A chest of drawers needs 300 right-hand sides a year; each shows its outer face to the room and holds one end of three drawers. Take the front edge at mid-height as datum, x up and y to the rear: the top and bottom boards meet it at x = ±313, with 8 mm dowels entering 18 mm at y = 37, 133, 261 and 357; rails and a back panel meet the inner face with 8 mm dowels entering 12 mm at x = ±111, y = 30 and 50, and at x = 0 and ±222, y = 422, and the back ends at y = 433. Drawer slides lie at x = 0 and ±222, each held by 13 mm Euro screws through a 1.5 mm wall at y = 69, 229 and 389, and an open drawer can hang 134 N on its slide 426 mm in front of the datum.

The hanging drawer sets the hardest load: 134 N × 655 mm about the middle screw, over the 320 mm between the outer two, is about 274 N on each, and a third of the load itself brings the front one to about 320 N of shear. Euro screws suit that, with 11.5 mm of thread in the board.

The side is oak-veneered MDF, 18 mm thick and 626 × 429 mm; oak strips of 2 mm complete the front and rear edges. Its 5 mm slide pilots go 13 mm deep and leave 5 mm, so the outer face stays whole. The dowel holes in the face are also 13 mm deep, and those in the ends 20 mm, which leaves room for glue under each dowel.

All holes in the face are on the inner side, so one router set-up does them. The end holes follow in a boring jig.

The part in CadQuery (millimetres):

```python
"""Right side."""

import cadquery as cq

depth = 460
board = 18  # MDF, bought veneered in oak on both faces
band = 2  # solid oak on its edges; the boards are cut that much smaller
rear_step = 3  # top and bottom stand this far past the uprights
gap = 4  # between fronts, and between the halves of a pull
front_h, front_t = 218, 22
shut_gap = 2  # behind a shut front
pitch = front_h + gap
case_h = 3 * front_h + 2 * gap
case_y = front_t + shut_gap
deck_d = depth - case_y
upright_h, upright_d = case_h - 2 * board, deck_d - rear_step
rows = (pitch, 0, -pitch)  # middles of the drawers, from the middle of the case
back_t = 22  # the backs' 16 kg balance an open drawer with a child of 27 kg on it
back_y = upright_d - back_t / 2
rail_w = 60
dowel_hole = 8
dowel_l = 30
dowel_in_face = 12
face_bore, end_bore = dowel_in_face + 1, dowel_l - dowel_in_face + 2
dowel_ys = (37, 133, 261, 357)
rail_zs, rail_dowels = (pitch / 2, -pitch / 2), (0, 20)  # how far behind the middle of a rail
rail_holes = [(z, rail_w / 2 + y) for z in rail_zs for y in rail_dowels] + [(z, back_y) for z in rows]  # height, depth
slide_ys = {-1: (37, 197, 357), 1: (69, 229, 389)}  # by face; staggered because the chest's middle upright has slides on both
system_hole = 5
slide_pilot = 13


def upright(*faces):
    """X up, Y to the rear. Faces that look into an opening: 1 is the left one, -1 the right."""
    part = cq.Workplane("XY", origin=(0, upright_d / 2, 0)).box(upright_h, upright_d - 2 * band, board)
    for face in faces:
        plane = cq.Workplane("XY", origin=(0, 0, face * board / 2))
        slide_holes = [(x, y) for x in rows for y in slide_ys[face]]
        part = part.cut(plane.pushPoints(slide_holes).circle(system_hole / 2).extrude(-face * slide_pilot))
        part = part.cut(plane.pushPoints(rail_holes).circle(dowel_hole / 2).extrude(-face * face_bore))
    for end in (-1, 1):
        plane = cq.Workplane("YZ", origin=(end * upright_h / 2, 0, 0))
        end_holes = [(y, 0) for y in dowel_ys]
        part = part.cut(plane.pushPoints(end_holes).circle(dowel_hole / 2).extrude(-end * end_bore))
    return part


result = upright(1)
```
